- This shaft turns a dividing head's spindle at 50:1 and must hold it where it is left. Distances run outward from the spindle's axis.
- Wheel: bronze, 50 teeth, module 1.5, 78 mm across the tips, 50 mm from the worm's axis.
- Carrier: 20 mm bore from 45 to 166 mm, greased at 128 mm. Thrust bearings 20 × 35 × 4 mm sit at each end; an M20 × 1 nut at 170 mm draws them up.
- The inner end must pass a 42 mm circle.
- Fine wheel and handwheel: 16 mm bores, between 176 and 199 mm. The handwheel has a 5 × 5 × 10 mm key centred at 193.5 mm.
- Clutch nut: M15 × 1, from 202.5 to 207.5 mm. A cap rests on the shaft's end at 208 mm.
- Tooth load 800 N along the shaft if cranked against the brake; hand speed, up to 120 rpm.
- Yearly need: 200.

With 50 mm between axes and a 75 mm wheel, the worm's pitch diameter is 25 mm. One start at module 1.5 gives a lead angle of atan(1.5/25) = 3.4°, too flat for the wheel to drive it back.

Worm and shaft are one piece of 42CrMo4, turned, thread cut and nitrided, because flanks and journals both rub. The thread is 36 mm long. The wheel's tips reach into it over 2 × √(39² - 36²) = 30 mm, so the engaged length is covered. A 20.5 mm neck, below the 21.25 mm root, lets the threading tool run out.

A 35 mm collar backs the inner thrust bearing. Outward from it the shaft steps from 20 to 16 to 15 mm, so it enters the carrier from inside and the parts beyond it slide on from outside. Between 70 and 140 mm it is thinned to 18.5 mm. That stores grease and leaves a journal about 25 mm long at each end. An M6 thread in the outer end holds the cap.

The part in CadQuery (millimetres):

```python
"""Worm shaft."""

from math import pi, radians, tan
import cadquery as cq

PITCH = {3: 0.5, 4: 0.7, 5: 0.8, 6: 1, 8: 1.25, 10: 1.5, 12: 1.75, 16: 2}
RUN = 0.04
SLIP = 0.02
CENTRE_HOLE = 3
HAND_KEY = (5, 5, 10, 3)
MAIN = (1.5, 50, 25)
WORM_HALF = 18
JOURNAL_D = 20
THRUST_D = 35
THRUST_T = 4
HAND_BORE = 16
CARRIER_W = 45
BLOCK_W = 168
BLOCK_T = 28
SPIGOT_DEEP = 2
FINE_T = 9
HAND_W = 199
HAND_T = 13
CAP_H = 4
FINE_W = BLOCK_W + (BLOCK_T - FINE_T) / 2
FRICTION_T = 1.5
CLUTCH_THREAD = 15
HUB_W = FINE_W + FINE_T + FRICTION_T
SHAFT_END = HAND_W + HAND_T - CAP_H


def half_section(*corners):
    """The half section of a turned piece: (diameter, z) or (diameter, z, chamfer) at each corner."""
    at = [cq.Vector(c[0] / 2, c[1]) for c in corners]
    points = []
    for k, c in enumerate(corners):
        sides = (at[k - 1], at[(k + 1) % len(at)])
        points += [at[k] + (s - at[k]).normalized() * c[2] for s in sides] if len(c) > 2 else [at[k]]
    return cq.Workplane("XZ").polyline(points).close()


def turned(*corners):
    """A half section revolved about z."""
    return half_section(*corners).revolve(360, (0, 0, 0), (0, 1, 0))


def groove(d, z, width):
    """A groove turned down to d, from z on."""
    return turned((d, z), (d + 20, z), (d + 20, z + width), (d, z + width))


def centre_hole(z):
    """The corners of the 60 degree hole by which a shaft's lower end runs on the lathe's centre."""
    return (0, z + CENTRE_HOLE / 2 / tan(radians(30))), (CENTRE_HOLE, z)


def key_seat(size, shaft, at):
    """A keyway on the +x side of a shaft."""
    floor = cq.Workplane("YZ", origin=(shaft / 2 - size[3], 0, at))
    return floor.slot2D(size[2], size[0], 90).extrude(size[1])


def worm_grooves(gear, backlash, middle, half, angle):
    """The turns of a right-hand worm's groove; at z = middle its ridge points to that angle."""
    module, _, d = gear
    lead, root, tip = pi * module, d / 2 - 1.25 * module, d / 2 + module + 0.2
    flank = [(r, lead / 4 + backlash / 2 + (r - d / 2) * tan(radians(20))) for r in (root, tip)]
    section = cq.Workplane("XZ").polyline(flank + [(r, -w) for r, w in flank[::-1]]).close()
    helix = cq.Workplane(obj=cq.Wire.makeHelix(lead, lead, d / 2))
    turn = section.sweep(helix, isFrenet=True)
    count = int(half / lead) + 2
    return [turn.translate((0, 0, middle + lead * (k + 0.5 - angle / 360))) for k in range(-count, count)]


THRUST = (CARRIER_W - THRUST_T, BLOCK_W - SPIGOT_DEEP)  # a nut draws both bearings against the carrier, without end play
NUT_W, HAND_SEAT, CLUTCH_SEAT = THRUST[1] + THRUST_T, FINE_W - FRICTION_T - 0.5, HAND_W + 0.5
WORM_NECK = (MAIN[2] - 3 * MAIN[0], WORM_HALF, 10)
SHAFT_RELIEFS = ((JOURNAL_D - 1.5, CARRIER_W + 25, 70), (CLUTCH_THREAD - 1.5, CLUTCH_SEAT, 2))
HAND_KEY_W = (HUB_W + HAND_W) / 2


def worm_shaft_blank():
    tip, d, end, collar = MAIN[2] + 2 * MAIN[0], JOURNAL_D - SLIP, HAND_BORE - RUN, THRUST[0] - 4
    blank = turned(
        *centre_hole(-WORM_HALF), (tip, -WORM_HALF, 2), (tip, collar), (THRUST_D, collar, 0.5), (THRUST_D, THRUST[0], 0.5), (d, THRUST[0]),
        (d, NUT_W - 2), (JOURNAL_D, NUT_W - 1.8), (JOURNAL_D, HAND_SEAT, 0.5), (end, HAND_SEAT), (end, CLUTCH_SEAT),
        (CLUTCH_THREAD, CLUTCH_SEAT), (CLUTCH_THREAD, SHAFT_END, 0.5), (0, SHAFT_END))  # M20 x 1 and M15 x 1
    for relief in (WORM_NECK, *SHAFT_RELIEFS):
        blank = blank.cut(groove(*relief))
    return blank


shaft = worm_shaft_blank()
for turn in worm_grooves(MAIN, 0, 0, WORM_HALF, 90):
    shaft = shaft.cut(turn)

# M6, 14 deep, with its core hole two and a half pitches deeper
shaft = shaft.faces(">Z").workplane().hole(6, 14)
shaft = shaft.faces(">Z").workplane().hole(6 - PITCH[6], 14 + 2.5 * PITCH[6])

result = shaft.cut(key_seat(HAND_KEY, HAND_BORE, HAND_KEY_W))
```
